Design a reversible pawl for a hand ratchet, 30,000 a year. It needs three settings: drive one way, drive the other way, and free.

Measure from the centre of its 10 mm pin. The wheel's axis is 58 mm away. The wheel is 66 mm across and 14 mm wide, with fourteen gaps: root diameter 55 mm, floors 7 mm wide before their 1.5 mm corner radii, flanks 20 degrees from the gap's centreline.

The pawl sits in a fork 15 mm wide, whose root is 22 mm behind the pin. The fork is open above and below. From its root a sprung plunger pushes toward the pin with 8 to 11 N. Its ball nose has a 2.5 mm radius, and can move between 17.7 and 20.7 mm from the pin's centre.

The wheel takes 147 Nm. A gloved thumb must change the setting with no more than 40 N, in rain and mud.

Three settings from one piece suggest a symmetric V: a tip on each arm, and both tips clear of the wheel in the middle. Rocking it 20.6 degrees either way seats one tip.

The driving face then lies flat on the tooth. Its force acts 30 mm from the wheel's axis, so it is 147 / 0.030 = 4.9 kN. The line of force passes between the pin and the wheel's axis, and pulls the tip in rather than out.

Behind the pin is a peak with a small notch. The plunger holds either side of the peak, or the notch for neutral. A wing on each arm gives the thumb its lever.

The pawl is drop forged in 42CrMo4 and hardened to 48 HRC, since it drives on a trimmed band only 4 mm wide. It is 13 mm wide, with 1 mm free on each side. The 10.2 mm hole leaves play for movement in the quench, and the flat crotch leaves about 11 mm of steel between the hole and the wheel's side.

CAD program (CadQuery, mm):

```python
"""Pawl."""

import cadquery as cq

DRAFT = 5  # on the outer walls of handle, wheel and pawl; the handle's recesses and the hooks have 2 more
TRIM_LAND = 4  # the square band that the trimming die shaves round wheel and pawl; the forging dies have draft there too
PIVOT_HOLE = 10.2
PAWL_W, PAWL_EDGE = 13, 1
PAWL_OUTLINE = [(-16, 11.7, 10),  # a flat crotch, over 1.5 pin diameters from the pivot
                (-27.9, 24.3, 1.5), (-20, 27.5, 2),  # ramp, tip and a driving face that lies flat on the flank
                (-23.5, 33.7, 2), (-14, 31.5, 15), (8.5, 13.5, 25),  # thumb wing and back
                (20.8, 1.8, 1.5), (19.8, 0, 1)]  # peak, notched for neutral
PAWL_BACK, PAWL_CROWN = [(-40, 52.5, 0), (26.5, 0, 0)], 6  # the back is rounded across, along this line


def symmetric(half):
    """A face that is symmetric about x, from the corners (x, y, radius) of its upper half, left to right."""
    corners = [(x, -y, r) for x, y, r in half if y] + half[::-1]
    points = [(x, y) for x, y, _ in corners]
    face = cq.Sketch().polygon(points + points[:1])
    for x, y, r in corners:
        if r:
            face = face.reset().vertices(cq.selectors.NearestToPointSelector((x, y, 0))).fillet(r)
    return face.reset()


def drafted(outline, height, z=0, angle=DRAFT):
    """An outline raised from the plane at z, its walls leaning in."""
    return cq.Workplane("XY", origin=(0, 0, z)).placeSketch(outline).extrude(height, taper=angle)


def trimmed(outline, width):
    """The upper half of a flat forging: the trimmed land, and drafted walls above it."""
    return (
        cq.Workplane("XY")
        .placeSketch(outline)
        .extrude(TRIM_LAND / 2)
        .union(drafted(outline, (width - TRIM_LAND) / 2, TRIM_LAND / 2))
    )


def make_pawl_blank():
    """As forged and trimmed, with a rounded back."""
    crown = (
        cq.Workplane("XY")
        .placeSketch(symmetric(PAWL_BACK))
        .extrude(PAWL_W / 2 + 0.2)
        .faces(">Z").edges().fillet(PAWL_CROWN)
    )
    return (
        trimmed(symmetric(PAWL_OUTLINE), PAWL_W)
        .faces(">Z").edges().fillet(PAWL_EDGE)
        .intersect(crown)
        .mirror("XY", union=True)
    )


pawl = make_pawl_blank().cut(
    cq.Workplane("XY").circle(PIVOT_HOLE / 2).extrude(PAWL_W, both=True)
)

result = pawl
```
